- Fixes a glass code disc to the end of a motor shaft; 30,000 a year, up to 6000 rpm and 105 °C.
- Datum: the shaft's end face, z = 0, rearward positive.
- Shaft: a 7.98 h5 stub, 6.5 mm long, with an M3 thread 5.5 deep in its end. A shim of about 0.5 mm lies on the end and is chosen to set the disc's height.
- Disc: 30 mm outside, 9.2 bore, 1 thick, front face at 4.4. It is shifted sideways by up to 0.1 to centre it, then glued.
- Light passes the disc outside radius 10.
- A fixed dust sleeve with a 12.6 mm bore surrounds the hub from −4.4 to 1.9.
- A circuit board lies at 7.2, over the whole width. A detector and its mask hang from it outside radius 10, down to 5.7, which leaves 0.3 above the disc.

The disc's face has to run true to the stub, and everything here is round, so the hub is turned from 6061-T6 bar in two chuckings.

An 8 H7 bore, 5 deep, slips over the stub for 4.5 mm with the shim at its bottom. It has 0.02 to 0.04 of play, so it doesn't grip by itself: retaining compound, put in once the shim is chosen, fills the play and keeps the disc's angle to the motor's poles. Changing the shim moves the disc without touching the hub. Above it a 1.5 mm web takes an M3 screw, whose head sinks in a 5.8 mm counterbore and stays clear of the board.

The body is 12 across, so it turns in the sleeve with 0.3 all round, a gap that slows dust without rubbing. Behind the sleeve it widens to a 17 mm flange, 1.5 thick. That gives the glue a ring from 9.2 to 17 and still ends at radius 8.5, out of the light.

A 9 mm pilot stands through the disc's 9.2 bore. It catches the disc roughly and leaves the 0.1 needed to centre the tracks. It ends 0.3 above the glass and 1.5 below the board.

CAD program (FreeCAD, mm):

```python
"""Encoder hub. z = 0 is its front end, 4.5 in front of the shaft's end face; rearward is positive.

A name that ends in _AT is a distance from the motor's mounting face, where the shaft's end lies at 120.5.
"""

import FreeCAD as App
import Part
from FreeCAD import Vector

GASKET_AT = 115.5
EDGE = 0.3
CLEAR = {2: 2.3, 2.5: 2.8, 3: 3.4}
COUNTERBORE = 5.8
STUB_D = 8
SHAFT_END_AT = 120.5
CUP_H = 12.2
CODE_HUB_D, CODE_HUB_FLANGE, CODE_HUB_PILOT, CODE_HUB_GRIP, CODE_HUB_WEB = 12, 17, 9, 5, 1.5
HUB_SHIM_T = 0.5
CODE_DISC_T = 1
MASK_GAP = 0.3
MASK_T = 0.5
DETECTOR_T = 1
BOARD_AT = GASKET_AT + CUP_H
CODE_DISC_AT = BOARD_AT - DETECTOR_T - MASK_T - MASK_GAP - CODE_DISC_T
CODE_HUB_AT = SHAFT_END_AT + HUB_SHIM_T - CODE_HUB_GRIP
CODE_HUB_SEAT = CODE_DISC_AT - CODE_HUB_AT
CODE_HUB_L = CODE_HUB_SEAT + CODE_DISC_T + 0.3


def turned(points):
    """The solid that a (radius, z) outline sweeps about Z."""
    outline = Part.makePolygon([Vector(r, 0, z) for r, z in points + points[:1]])
    return Part.Face(outline).revolve(Vector(0, 0, 0), Vector(0, 0, 1), 360)


seat, floor = CODE_HUB_SEAT, CODE_HUB_GRIP + CODE_HUB_WEB
top, bore, body = CODE_HUB_L, STUB_D / 2, CODE_HUB_D / 2
hub = turned([(bore + EDGE, 0), (body, 0), (body, seat - CODE_HUB_WEB), (CODE_HUB_FLANGE / 2, seat - CODE_HUB_WEB), (CODE_HUB_FLANGE / 2, seat), (CODE_HUB_PILOT / 2, seat),
              (CODE_HUB_PILOT / 2, top), (COUNTERBORE / 2, top), (COUNTERBORE / 2, floor), (CLEAR[3] / 2, floor), (CLEAR[3] / 2, CODE_HUB_GRIP), (bore, CODE_HUB_GRIP), (bore, EDGE)])

result = hub
Part.show(result)
```
